Guide and seal a hardened rod, 5.97 across, where it leaves a 16 mm air cylinder through an aluminium floor. The floor's underside is the datum.

The hole in the floor is 8 H7 and 3 mm long, going up. Below the datum, inside the cylinder, a closing spring with 12.2 mm inside diameter surrounds your part and needs centring. The piston's 11.6 hub must be stopped 7 mm below the datum, each time the gripper opens. The rod slides 5.5 mm.

The seal is an O-ring 6 x 1.5. Pressure reaches 8 bar from below, and the seat must not leak either. When one gripper jaw meets the work alone, the rod is pushed sideways with about 200 N, 8 mm above the floor's top. Grease is put in at assembly only. We need 600 a year.

Phosphor bronze runs well against a hardened rod with little grease. The bush is turned from bar with seat, shoulder, bore and seal groove in one chucking, so that they share an axis.

It is 10 long. The upper 3 mm, 8.03 across, press into the floor with retaining compound, which also seals the seat. The 11.6 shoulder bears on the underside, and both air and piston stop push it home. The same diameter centres the spring with 0.3 mm a side.

The seal groove is 8.47 across and 2 wide, for a 17% squeeze. It lies near the lower end, with plain bore on both sides: 2.4 mm below and 5 mm above. Under the sideways 200 N the lower land is the worse one: 200 x 10.8 / 5.7 = 380 N on 2.4 x 6 mm, about 26 MPa. That is acceptable for an occasional load.

The model, in FreeCAD:

```python
"""Rod bush. z = 0 is its lower end, 7 below the floor's underside; up is +z.

BORE_TOP and POCKET_Z are the floor's underside and top, as heights from the gripper's mounting face.
"""

import math
import FreeCAD as App
import Part
from FreeCAD import Vector

LEAD_IN = 0.3
POCKET_Z = 32.5
BORE_TOP = 29.5
SEAL_GROOVE_W = 2
SEAL_GROOVE_DEPTH = 1.25
SEAL_RAMP = 20  # lead-in angle, here at the top of the pressed seat
ROD_HOLE, ROD_PLAY = 6, 0.03
ROD_D = ROD_HOLE - ROD_PLAY
BUSH_D, BUSH_L, BUSH_SEAT_D, BUSH_PRESS = 11.6, 10, 8, 0.03
BUSH_Z = POCKET_Z - BUSH_L
ROD_GROOVE_D, ROD_GROOVE_Z = ROD_D + 2 * SEAL_GROOVE_DEPTH, 2.7


def ramp(length):
    """The radial rise of the pressed seat's lead-in."""
    return length * math.tan(math.radians(SEAL_RAMP))


def turned(profile):
    """Revolves a profile of (diameter, z) about z."""
    points = [Vector(d / 2, 0, z) for d, z in profile]
    section = Part.Face(Part.makePolygon(points + points[:1]))
    return section.revolve(Vector(0, 0, 0), Vector(0, 0, 1), 360)


BUSH_FIT_D, BUSH_SHOULDER_Z = BUSH_SEAT_D + BUSH_PRESS, BORE_TOP - BUSH_Z
BUSH_PROFILE = [(BUSH_D - 2 * LEAD_IN, 0), (BUSH_D, LEAD_IN), (BUSH_D, BUSH_SHOULDER_Z), (BUSH_FIT_D, BUSH_SHOULDER_Z),
                (BUSH_FIT_D, BUSH_L - LEAD_IN), (BUSH_FIT_D - 2 * ramp(LEAD_IN), BUSH_L)]
# the bore from the top down, with its countersinks and seal groove
BORE_PROFILE = [(ROD_HOLE + 2 * LEAD_IN, BUSH_L), (ROD_HOLE, BUSH_L - LEAD_IN),
                (ROD_HOLE, ROD_GROOVE_Z + SEAL_GROOVE_W), (ROD_GROOVE_D, ROD_GROOVE_Z + SEAL_GROOVE_W),
                (ROD_GROOVE_D, ROD_GROOVE_Z), (ROD_HOLE, ROD_GROOVE_Z),
                (ROD_HOLE, LEAD_IN), (ROD_HOLE + 2 * LEAD_IN, 0)]

bush = turned(BUSH_PROFILE + BORE_PROFILE)

result = bush
Part.show(result)
```
